Two of these hang the tool plate of a glue robot below the slide that lifts it, one on each side; 600 a year.

Set the datum on the tool plate's top face, in the middle between the bars. The slide's housing is 58 mm wide, with M4 threads in both sides at heights 136.5 and 162.5, in pairs 12 mm apart front to back; its underside is at 130.5. The tool plate is screwed on from below by two M4 screws for each bar, also 12 mm apart and on the same front-to-back centre. A balance spring hooks to an M4 post that screws into the bar's rear edge at height 26.5.

A fixed cover encloses the upper part, its inside 42.8 mm from the middle; M4 cap heads must fit under it. The tool weighs 5 kg, sits 54 mm ahead of the bars' centre line and is shaken sideways with 15 N. Indoor air, some glue.

The screws in the foot settle the thickness. They enter the end of the bar, and in 7.94 mm plate an M4 thread has 2 mm of metal on each side; 6.35 mm plate would leave 1.2 mm. Outside the 58 mm housing the bar then ends 37 mm from the middle, and the 4 mm screw heads still clear the cover by nearly 2 mm.

Front to back it is 26 mm wide. Half the tool's weight, 24.5 N at 54 mm, makes 1.3 N m, or about 2.5 MPa at the spring post's hole. Sideways is the softer direction: over the free 130.5 mm, the two bars together give about 0.02 mm under 15 N.

The bar is 172.5 mm long, 10 mm past the upper screws. It is milled flat from 6061 plate, with clearance holes through the face and tapped holes in the foot and rear edge, then anodised. It is symmetrical side to side, so one part serves both sides.

The model, in CadQuery:

```python
"""Z bar.

The origin is in the middle of the bar's foot, 33 mm to the side of the brief's datum; z is up and the front is at -y.
The heights below are places in the robot's head; less TOOL_TOP, they are the bar's.
"""

import math
import cadquery as cq

PLATE_8 = 7.94
PLATE_10 = 9.53
PITCH = {3: 0.5, 4: 0.7, 5: 0.8, 6: 1.0}
CLEARANCE = {3: 3.4, 4: 4.5, 5: 5.5, 6: 6.6}
DRILL_POINT = 140
BAR_W, BAR_TOP, BAR_SCREWS = 26, 496, (460, 486)
TOOL_FOOT = 314
TOOL_TOP = TOOL_FOOT + PLATE_10
POST_Z = (350, 535)


def tapped(thread, depth):
    """A cutter for a blind tapped hole, from the origin up, with the drilled hole that the tap follows."""
    r = (thread - PITCH[thread]) / 2
    drilled = depth + 3 * PITCH[thread]
    tip = drilled + r / math.tan(math.radians(DRILL_POINT / 2))
    return (
        cq.Workplane("XZ")
        .polyline([(0, 0), (thread / 2, 0), (thread / 2, depth), (r, depth), (r, drilled), (0, tip)])
        .close()
        .revolve(360, (0, 0), (0, 1))
    )


bar = (
    cq.Workplane("XY")
    .box(PLATE_8, BAR_W, BAR_TOP - TOOL_TOP, centered=(True, True, False))
    .edges("|X")
    .fillet(0.5)
)

# nut housing
screws = (
    cq.Workplane("YZ")
    .pushPoints([(y, z - TOOL_TOP) for y in (-6, 6) for z in BAR_SCREWS])
    .circle(CLEARANCE[4] / 2)
    .extrude(PLATE_8, both=True)
)
bar = bar.cut(screws)

# tool plate
for y in (-6, 6):
    bar = bar.cut(tapped(4, 9).translate((0, y, 0)))

# spring post
bar = bar.cut(
    tapped(4, 9)
    .rotate((0, 0, 0), (1, 0, 0), 90)
    .translate((0, BAR_W / 2, POST_Z[0] - TOOL_TOP))
)

result = bar
```
